A player works a toy hydraulic arm by pushing and pulling this rod in a water cylinder. The same piece, with one hole reopened, also drives the arm from the other cylinders.

Sizes of what it meets:
- The bore is 10 mm, and its end lies 77.5 mm from the middle of a flange 6.5 mm thick.
- A screw's head on the flange's outer face reaches to 3.95 mm from the axis. It must stop the rod before it leaves the bore.
- The rubber cap is 5.6 mm long at its side. Its lip is 1.8 mm thick and 6.2 mm across inside; the pocket beyond it is 7.8 mm across and 3.2 mm deep.
- The outer end needs two holes, 7.5 mm apart, for #10 screws or 5 mm pins.
- The thumb gives 10 N; at 3 bar the water gives 24 N.
- Pupils fill by volume, to 0.25 mL.
- 40,000 a year for the hand cylinders.

The rod must pass the stop screw while something on it must not. The stem is 7 × 7.3 mm and clears the screw's head by 0.3 mm; a 9.8 mm guide disc behind the nose is caught by it. A second disc sits at the nose, so at full draw 11.5 mm of the piston is still guided.

It is injection moulded in ABS, parted along the stem's web. The stem is an H, with walls of 1.3 mm and a web of 1.6 mm, which keeps the sections thin and even. Drawn right out and loaded at its free end, it buckles at about π² × 2200 × 85 / (4 × 89²) = 58 N, against 24 N.

The nose ends in a 7.2 mm button on a 5.9 mm neck, and the cap snaps over it. The head, 16 × 8.5 × 8 mm, holds the two toothed holes and gives the fingers a grip.

Marks on the web stand 3.18 mm apart, since 250 mm³ / 78.5 mm² is one quarter-millilitre.

The part in build123d (millimetres):

```python
"""Hand piston."""

from functools import cache
from math import pi, radians, tan
from build123d import *

PITCH = 7.5
TEETH = 8
TOOTH_D = 4.8  # over the tips of the teeth
ROOT_D = 5.4
GROOVE_W = 1.3
MOUTH_D = 6.4
LEAD_IN = 0.8
DRAFT = 0.6
PLAY = 0.1  # between faces that turn on each other
BORE = 10  # finished by a polished, parallel core
BARREL_L = 78.5
END_WALL, END_CONE = 1, 1.6
FLANGE_T = 6.5
HEAD_L, HEAD_W, HEAD_T, HEAD_R = 8.5, 16, 8, 1.5
STEM_W, STEM_H, STEM_WALL, STEM_WEB = 7, 7.3, 1.3, 1.6
STEM_R = 0.45  # the corners guide in the bore, as the discs do
NOSE_X, GUIDE_X = 98, 87  # both discs stay in the bore, so 11.5 of the piston is guided at the least
DISC_D, DISC_T = 9.8, 1.3
NECK_D, NECK_L, BUTTON_D, BUTTON_L, BUTTON_LEAD = 5.9, 1.8, 7.2, 3.2, 0.9  # the neck backs the seal's lip and rear rib under pressure
VOLUME, TICK_VOLUME = 4500, 250  # mm3
TICK_W, TICK_DEPTH = 1, 0.25
SEAL_L = 5.6
SEAL_D = 9.4
BORE_END = BARREL_L - END_WALL  # the tip of its cone
SEAL_CONE = END_CONE * SEAL_D / BORE
PISTON_HOME = NOSE_X + SEAL_L + SEAL_CONE - BORE_END
BORE_AREA = pi * BORE**2 / 4
ON_BASE = (Align.CENTER, Align.CENTER, Align.MIN)


def hole_core(section, depth, draft, mouth, throat, lead):
    """What a moulded hole takes out of a wall of that depth: narrowest at the parting, with a lead-in at each end."""
    with BuildPart() as core:
        extrude(Plane.XY.offset(depth / 2) * section, amount=-depth / 2, taper=draft)
        with Locations((0, 0, depth / 2 - lead)):
            Cone(throat / 2, mouth / 2, lead, align=ON_BASE)
        mirror(about=Plane.XY)
    return core.part


@cache
def toothed_hole(depth, draft=0, tooth_d=TOOTH_D, groove_w=GROOVE_W):
    flare = depth / 2 * tan(radians(draft))
    with BuildSketch() as section:
        Circle(tooth_d / 2 + flare)
        with PolarLocations(ROOT_D / 4, TEETH):
            SlotOverall(ROOT_D / 2 + flare, groove_w + flare)
    return hole_core(section.sketch, depth, draft, MOUTH_D, tooth_d - PLAY, LEAD_IN)


@cache
def make_hand_piston():
    """The piston as it leaves the mould: an H-section stem with a quarter-millilitre scale on its web, which ends short of the guide disc.
    x runs from the holes in its head to the nose, not from the middle of the flange."""
    root, disc = HEAD_L / 2, NOSE_X - DISC_T
    with BuildPart() as piston:
        with BuildSketch():
            with Locations((GUIDE_X, 0), (NOSE_X, 0)):
                Rectangle(DISC_T, 2 * DISC_D, align=(Align.MAX, Align.CENTER))
        extrude(amount=DISC_D, both=True, taper=DRAFT)
        Cylinder(DISC_D / 2, 3 * NOSE_X, rotation=(0, 90, 0), mode=Mode.INTERSECT)
        with BuildSketch(Plane.YZ):
            RectangleRounded(STEM_W, STEM_H, STEM_R)
        extrude(amount=disc + DISC_T / 2)
        with BuildSketch():
            RectangleRounded(HEAD_L, HEAD_W, HEAD_R)
        extrude(amount=HEAD_T / 2, both=True, taper=DRAFT)
        for side in (1, -1):
            with BuildSketch(Plane((0, 0, side * STEM_H / 2), x_dir=(1, 0, 0), z_dir=(0, 0, side))):
                for start, end in ((root, GUIDE_X - DISC_T), (GUIDE_X, disc)):
                    with Locations(((start + end) / 2, 0)):
                        RectangleRounded(end - start - 0.4, STEM_W - 2 * STEM_WALL, 0.5)
            extrude(amount=(STEM_WEB - STEM_H) / 2, taper=DRAFT, mode=Mode.SUBTRACT)
        with BuildSketch(Plane.XY):
            neck, tip = NOSE_X + NECK_L, NOSE_X + NECK_L + BUTTON_L
            Polygon((disc, 0), (tip, 0), (tip, BUTTON_D / 2 - BUTTON_LEAD), (tip - BUTTON_LEAD, BUTTON_D / 2), (neck, BUTTON_D / 2), (neck, NECK_D / 2), (NOSE_X - DISC_T / 2, NECK_D / 2), align=None)
        revolve(axis=Axis.X)
        first = PISTON_HOME - FLANGE_T / 2
        with Locations(*[(first + k * TICK_VOLUME / BORE_AREA, 0, side * STEM_WEB / 2) for k in range(VOLUME // TICK_VOLUME) for side in (1, -1)]):
            Box(TICK_W, STEM_W - 3 * STEM_WALL, 2 * TICK_DEPTH, mode=Mode.SUBTRACT)
        with GridLocations(0, PITCH, 1, 2):
            add(toothed_hole(HEAD_T, DRAFT), mode=Mode.SUBTRACT)
    return piston.part


result = make_hand_piston()
```
